- Side wall of a tracked robot's welded hull; one shape serves left and right. 80 a year.
- Datum: floor under the front axle; y rearward, z up, in mm.
- Welds to a floor-and-tail sheet: outside at z 55, tail at y 1035, 45° corners 50 (low) and 32 (high), bend radius 10.7. Deck underside z 247.3.
- The nose frame's back is at y -76 up to z 203, then y -40.
- Drive case: 106 boss at (0, 130); M6 screws at (-5.4, 130±62.3), (-54.1, 130±31.3), (60, 130±62), (130, 130±52).
- M8 wheel screws at (385, 73.9), (560, 73.9), (715, 91.9); M8 fork screws at (834, 94.2±13). Their threads are in bars welded inside.
- M5 controller screws at (270±72, 150±45); M6 earth screw at (990, 205).
- Peak track pull 2 kN, in line with the track's middle, 44 mm outside the plate's outer face. Hosed down.

The plate closes the hull's side and locates everything bolted to it, so it has to weld well and carry accurate holes. I use 5052-H32, which welds readily and resists wet. Laser cutting gives the profile and all the holes in one flat operation, with no bends.

The thickness is 4.76 mm. Even if the whole 2 kN track pull bore on the boss hole, that would be 2,000 / (106 × 4.76) = 4 MPa. Bending asks far more: the pull acts 46 mm from the plate's middle, so it tilts the drive case with 2,000 × 46 = 92,000 N mm. If one upright section of the plate, 192 mm high, took all of that, it would see 92,000 / (192 × 4.76² / 6) = 127 MPa, against a yield of about 160 MPa. Shared between the plate before and behind the case it is about 63 MPa, close to the 65 MPa or so that the softened metal beside the welds can count on. The seams at floor and deck take part of the load too, so the thickness serves, but I would not go thinner.

The outline follows the floor sheet round its bends and steps round the nose frame, which leaves a continuous seam to weld. The boss hole is 106.6 mm, 0.3 mm clear all round. The screws get plain clearance holes, 5.5, 6.6 and 9 mm, because no thread needs to live in this plate: the wheel and fork threads are in the bars behind it.

CAD program (FreeCAD, mm):

```python
"""Side plate. Flat, in the robot's (y, z)."""

import math
import FreeCAD as App
import Part
from FreeCAD import Vector

CLEAR = {3: 3.4, 4: 4.5, 5: 5.5, 6: 6.6, 8: 9, 10: 11}  # ISO 273, medium
PLATE = 12.7
SHEET = 4.76
THIN = 2.66
FLOOR_Z, DECK_Z = 55, 260
SIDE_TOP = DECK_Z - PLATE
NOSE_SEAM = -76
NOSE_BACK = -40
NOSE_STEP = 203
TAIL_Y, TAIL_LOW, TAIL_HIGH, BEND_R = 1035, 50, 32, 8
DECK_END = TAIL_Y - TAIL_HIGH
EARTH_SCREW = (990, 205)
AXLE_Z = 130
WHEELBASE = 944
TOOTH_H = 4
BELT_PITCH, CORD_AT = 22.5, 2.5  # belts and wheels are pitched on the cord, which lies so far under a belt's inner face
FRONT_TEETH, REAR_TEETH = 32, 22  # both front wheels have the same number, so track and flipper belt run at one speed
FRONT_RIM, REAR_RIM = (teeth * BELT_PITCH / math.tau - CORD_AT for teeth in (FRONT_TEETH, REAR_TEETH))
REAR_Z = AXLE_Z - FRONT_RIM + REAR_RIM
RIB_Z = AXLE_Z - FRONT_RIM + TOOTH_H  # the road wheels run on the track's rib, astride its horns
ROAD_R, ROAD_WHEELS_Y, MID_R, MID_WHEEL_Y = 52, (385, 560), 70, 715
FORK_CLAMP_AT = -110
FORK_SLOTS = [(FORK_CLAMP_AT, -13), (FORK_CLAMP_AT, 13)]
CASE_BOSS = 106
TRACK_MODULE = 2
TRACK_GEAR = 54
TRACK_PINION = 46
TRACK_CENTRES = TRACK_MODULE * (TRACK_GEAR + TRACK_PINION) / 2


def polar(r, angle, at=(0, 0)):
    return at[0] + r * math.cos(math.radians(angle)), at[1] + r * math.sin(math.radians(angle))


def on_circle(pcd, angles):
    return [polar(pcd / 2, angle) for angle in angles]


def corners(x, y, at=(0, 0)):
    return [(at[0] + i * x, at[1] + j * y) for i, j in ((1, 1), (-1, 1), (-1, -1), (1, -1))]


def path_face(turns):
    """A face from corners, each a point or the three points of an arc, with straight lines between them."""
    edges = []
    for turn, after in zip(turns, turns[1:] + turns[:1]):
        if len(turn) == 3:
            edges.append(Part.Arc(*turn).toShape())
        edges.append(Part.LineSegment(turn[-1], after[0]).toShape())
    return Part.Face(Part.Wire(edges))


def outline(*points):
    """A polygon of corners (x, y) or (x, y, radius)."""
    turns = []
    for before, corner, after in zip(points[-1:] + points[:-1], points, points[1:] + points[:1]):
        at = Vector(corner[0], corner[1], 0)
        if len(corner) == 2:
            turns.append([at])
            continue
        u = (Vector(before[0], before[1], 0) - at).normalize()
        v = (Vector(after[0], after[1], 0) - at).normalize()
        r, half = corner[2], u.getAngle(v) / 2
        middle = (u + v).normalize()
        turns.append([at + u * (r / math.tan(half)), at + middle * (r / math.sin(half) - r), at + v * (r / math.tan(half))])
    return path_face(turns)


def holes(points, d):
    return [Part.makeCylinder(d / 2, SHEET + 2, Vector(x, y, -1)) for x, y in points]


CASE_SCREWS = on_circle(125, (95, 150, 210, 265)) + [(60, 62), (60, -62)] + [polar(60, angle, (TRACK_CENTRES, 0)) for angle in (-60, 60)]
DRIVER_AT = (270, 150)
DRIVER_SCREWS = corners(72, 45)
AXLE_SCREWS = [*[(y, RIB_Z + ROAD_R) for y in ROAD_WHEELS_Y], (MID_WHEEL_Y, RIB_Z + MID_R)]
FORK_SCREWS = [(WHEELBASE + y, REAR_Z + z) for y, z in FORK_SLOTS]


def shifted(points, by):
    return [(x + by[0], y + by[1]) for x, y in points]


plate = outline((NOSE_SEAM, FLOOR_Z), (TAIL_Y - TAIL_LOW, FLOOR_Z, BEND_R + THIN), (TAIL_Y, FLOOR_Z + TAIL_LOW, BEND_R + THIN),
                (TAIL_Y, SIDE_TOP - TAIL_HIGH, BEND_R + THIN), (DECK_END, SIDE_TOP), (NOSE_BACK, SIDE_TOP),
                (NOSE_BACK, NOSE_STEP), (NOSE_SEAM, NOSE_STEP)).extrude(Vector(0, 0, SHEET))
drills = holes([(0, AXLE_Z)], CASE_BOSS + 0.6)
drills += holes(shifted(CASE_SCREWS, (0, AXLE_Z)), CLEAR[6])
drills += holes(AXLE_SCREWS + FORK_SCREWS, CLEAR[8])
drills += holes([EARTH_SCREW], CLEAR[6])
drills += holes(shifted(DRIVER_SCREWS, DRIVER_AT), CLEAR[5])

result = plate.cut(drills)
Part.show(result)
```
